The flight controller of a small quadcopter carries a gyro that must not feel the rotors, which shake the frame at 700 Hz and above. Its board weighs about 5 g, is 1 mm thick and hangs on four of these parts by 3.9 mm holes. Each part sits on a round stand-off, 2.5 mm in diameter and 9 mm long, between a fixed board at its foot and a plastic boss, 3.2 mm across, at its top; the suspended board's underside belongs 7 mm above the foot. The board is pushed on by hand, and in a crash it may move until something solid stops it. That makes 200,000 parts a year, used from 0 to 35 °C.

To isolate 700 Hz, the board should resonate at well under half of that. A plain sleeve gripping the whole stand-off would be far too stiff, so only the lowest 3 mm grip, with a 2.4 mm bore on the 2.5 mm post. Above that the bore opens to 2.9 mm and leaves 0.2 mm all round.

About 4 mm of free rubber remains under the board. With a 5 mm outside diameter its area is 13 mm². Silicone of Shore 30 A, at about 1 MPa, gives 3.3 N/mm a piece; four under 5 g resonate near 250 Hz. This is to be tested.

A groove 1 mm high holds the board, and the collar above it ends 0.25 mm below the boss. In a crash the post limits the travel sideways, and downward the rubber is squeezed against the fixed board. Upward the plain 3.2 mm boss would be no sure stop: it overlaps the collar's 2.9 mm bore by only about 0.15 mm all round, so the soft collar could slip over it, and the board's 3.9 mm hole clears it. The boss's designer is therefore asked for three ribs, 1 mm thick, that widen it to 5 mm at its lower end, 0.55 mm beyond the edge of the hole: one toward the middle of the board and one to either side. The outer side stays bare, as an indicator lens lies close against two of the four bosses there. The ribs end level with the boss and reach as far out as the 5 mm collar, which keeps its 0.25 mm of play and is caught between them and the board. The boss doesn't have them yet, and must get them before the parts are made. The part is compression-moulded, and soft enough for the upper collar to strip out of the mould.

The model, in FreeCAD:

```python
"""Board damper. Shore 30 A. Only its foot grips the spacer, so the flight board stands on 4 mm of free rubber: about 250 Hz upright and 140 sideways,
against 700 Hz and more from the rotors. In a crash the spacer stops it sideways; upward the boss is a sure stop only once it has its three ribs. Heights are the quadcopter's: the damper's foot is at z = 6"""

import FreeCAD as App
import Part
from FreeCAD import Vector

POST_TOP = 3.6
SINK_EAR_T = 1.4
VIDEO_Z = POST_TOP + SINK_EAR_T
FLIGHT_Z = 13
THICK_BOARD = 1
SPACER_D = 2.5
SPACER_L = 9
SPACER_TOP = VIDEO_Z + THICK_BOARD + SPACER_L
DAMPER_D, DAMPER_NECK, DAMPER_BORE, DAMPER_GRIP, DAMPER_PLAY = 5, 3.9, 2.9, 3, 0.25


def grommet(d, neck, bore, levels):
    """A rubber sleeve with a groove; levels: foot, both flanks of the groove, top."""
    foot, low, high, top = levels
    sleeve = Part.makeCylinder(d / 2, top - foot, Vector(0, 0, foot))
    rims = [e for e in sleeve.Edges if isinstance(e.Curve, Part.Circle)]
    sleeve = sleeve.makeFillet(0.3, rims)
    groove = Part.makeCylinder(d / 2 + 1, high - low, Vector(0, 0, low))
    groove = groove.cut(Part.makeCylinder(neck / 2, high - low + 2, Vector(0, 0, low - 1)))
    hole = Part.makeCylinder(bore / 2, top - foot + 2, Vector(0, 0, foot - 1))
    return sleeve.cut(groove).cut(hole)


def damper_relief():
    tip = SPACER_TOP - SPACER_L + DAMPER_GRIP - 1.4
    shoulder = SPACER_TOP - SPACER_L + DAMPER_GRIP + 0.4
    cone = Part.makeCone(0, DAMPER_BORE / 2, shoulder - tip, Vector(0, 0, tip))
    return cone.fuse(Part.makeCylinder(DAMPER_BORE / 2, SPACER_TOP - shoulder, Vector(0, 0, shoulder)))


damper = grommet(DAMPER_D, DAMPER_NECK, SPACER_D - 0.1, (SPACER_TOP - SPACER_L, FLIGHT_Z, FLIGHT_Z + THICK_BOARD, SPACER_TOP - DAMPER_PLAY))
damper = damper.cut(damper_relief()).removeSplitter()

result = damper
Part.show(result)
```
